We need 600 worms a year for the digits of a prosthetic hand. Each meshes with a 5 mm wide wheel, hardened and cut without a throat, of module 0.7 and 20° pressure angle, with 23 teeth at 12.4 mm centre distance or 21 at 11.7. The wheel's helix will follow your lead. The digit must stay put with the motor off, at a friction of 0.1, under 370 N along the worm.

Positions run along the worm from the wheel's axis, plus toward the tip:
- bronze bush, 4 mm bore, 3.2 to 6.2; its face takes reverse thrust
- thrust bearing 5 x 10 x 4, face at -5.2
- plain bearing, 5 mm bore, -9.2 to -13.6
- collar with an M2 set screw at -15.65
- gearmotor's face at -18.5; shaft 3 mm, flat at 2.5, 10 mm long, up to 0.275 N m

The housing's bore is 10.3 mm. A clinician must be able to turn the worm from its tip with a hand key. Grease, no seals.

The centre distances fix the pitch diameter at 8.7 mm. With a single start the lead is 2.2 mm and the lead angle 4.6°. At a friction of 0.1 a worm slides back only above about 6°, so this one holds; two starts would give 9.1° and let go.

The wheel touches it at a point, so the surface must be hard: 16MnCr5, turned, case-hardened, with ground journals and polished flanks. The thread is 10.1 mm over its crests and passes the 10.3 mm bore.

Lands of 6.6 mm diameter at both ends of the thread press on the thrust bearing and the bush. The journals are 0.03 mm under their bores. The shank has a 3.02 mm bore, 9.2 mm deep, for the motor's shaft. That leaves a wall of about 1 mm, too thin for a good thread, so the set screw passes through a plain 2.05 mm hole and the collar holds it. The tip has a 2 mm hex socket, 2.5 mm deep.

The part in CadQuery (millimetres):

```python
"""Worm."""

import math
import cadquery as cq

MODULE, PRESSURE_ANGLE, BACKLASH = 0.7, 20, 0.08
WORM_PITCH_D = 8.7
WORM_D, WORM_ROOT_D, WORM_LEAD = WORM_PITCH_D + 2 * MODULE, WORM_PITCH_D - 2.5 * MODULE, math.pi * MODULE
WORM_W, THREAD_W, LAND_W, LAND_D = (-17.4, 6.1), (-4.6, 2.7), (-5.2, 3.1), 6.6  # the lands at both ends of the thread take its thrust
TIP_D = 4
SHANK_D = 5
RUNNING_PLAY = 0.03
RELEASE_KEY, RELEASE_DEPTH, RELEASE_PILOT = 2, 2.5, 3.2  # a hex key in the worm's tip opens a digit that has lost its power
COLLAR_W = (WORM_W[0], -13.9)
SET_SCREW_D = 2
SET_SCREW_W = sum(COLLAR_W) / 2
WORM_BORE = 3.02
WORM_BORE_DEPTH = 9.2
WORM_HOLLOW = (2.8, 18)


def revolved(corners):
    """A body of revolution about z through corners (diameter, z)."""
    return cq.Workplane("XZ").polyline([(d / 2, z) for d, z in corners]).close().revolve(360, (0, 0, 0), (0, 1, 0))


def worm_profile():
    """The worm's outside as (diameter, z), from its tip."""
    (low, high), tip, shank, edge = WORM_W, TIP_D - RUNNING_PLAY, SHANK_D - RUNNING_PLAY, 0.3
    return [(tip - 2 * edge, high), (tip, high - edge), (tip, LAND_W[1]), (LAND_D, LAND_W[1]), (LAND_D, THREAD_W[1]), (WORM_D, THREAD_W[1]),
            (WORM_D, THREAD_W[0]), (LAND_D, THREAD_W[0]), (LAND_D, LAND_W[0]), (shank, LAND_W[0]), (shank, low + edge), (shank - 2 * edge, low)]


def bore_profile():
    """The stepped bore from the shank's end as (diameter, z), with its lead-in."""
    low, lead_in = WORM_W[0], 0.3
    hollow_d, hollow_depth = WORM_HOLLOW
    return [(0, low), (WORM_BORE + 2 * lead_in, low), (WORM_BORE, low + lead_in), (WORM_BORE, low + WORM_BORE_DEPTH),
            (hollow_d, low + WORM_BORE_DEPTH), (hollow_d, low + hollow_depth), (0, low + hollow_depth)]


def make_worm():
    (low, high), flank, gap = WORM_W, math.tan(math.radians(PRESSURE_ANGLE)), (WORM_LEAD + BACKLASH) / 2

    # one turn of the gap between the threads
    helix = cq.Workplane(obj=cq.Wire.makeHelix(WORM_LEAD, WORM_LEAD, WORM_PITCH_D / 2))
    section = [(d / 2, side * (gap + (d - WORM_PITCH_D) * flank) / 2)
               for d, side in ((WORM_ROOT_D, -1), (WORM_D + 0.4, -1), (WORM_D + 0.4, 1), (WORM_ROOT_D, 1))]
    turn = cq.Workplane("XZ").polyline(section).close().sweep(helix, isFrenet=True)
    turn = turn.rotate((0, 0, 0), (0, 0, 1), -90)

    # case-hardened and polished; it runs in bronze bearings, and meshes in MoS2 grease
    worm = revolved([(0, high), *worm_profile(), (0, low)])
    for k in range(-3, 2):
        worm = worm.cut(turn.translate((0, 0, k * WORM_LEAD)))

    worm = worm.cut(revolved(bore_profile()))
    set_screw = cq.Workplane("XZ", origin=(0, 0, SET_SCREW_W)).circle((SET_SCREW_D + 0.05) / 2).extrude(-SHANK_D)
    worm = worm.cut(set_screw)

    top = cq.Workplane("XY", origin=(0, 0, high))
    across_corners = RELEASE_KEY / math.cos(math.pi / 6)
    worm = worm.cut(top.polygon(6, across_corners).extrude(-RELEASE_DEPTH))
    worm = worm.cut(top.circle(RELEASE_KEY / 2).extrude(-RELEASE_PILOT))
    return worm


result = make_worm()
```
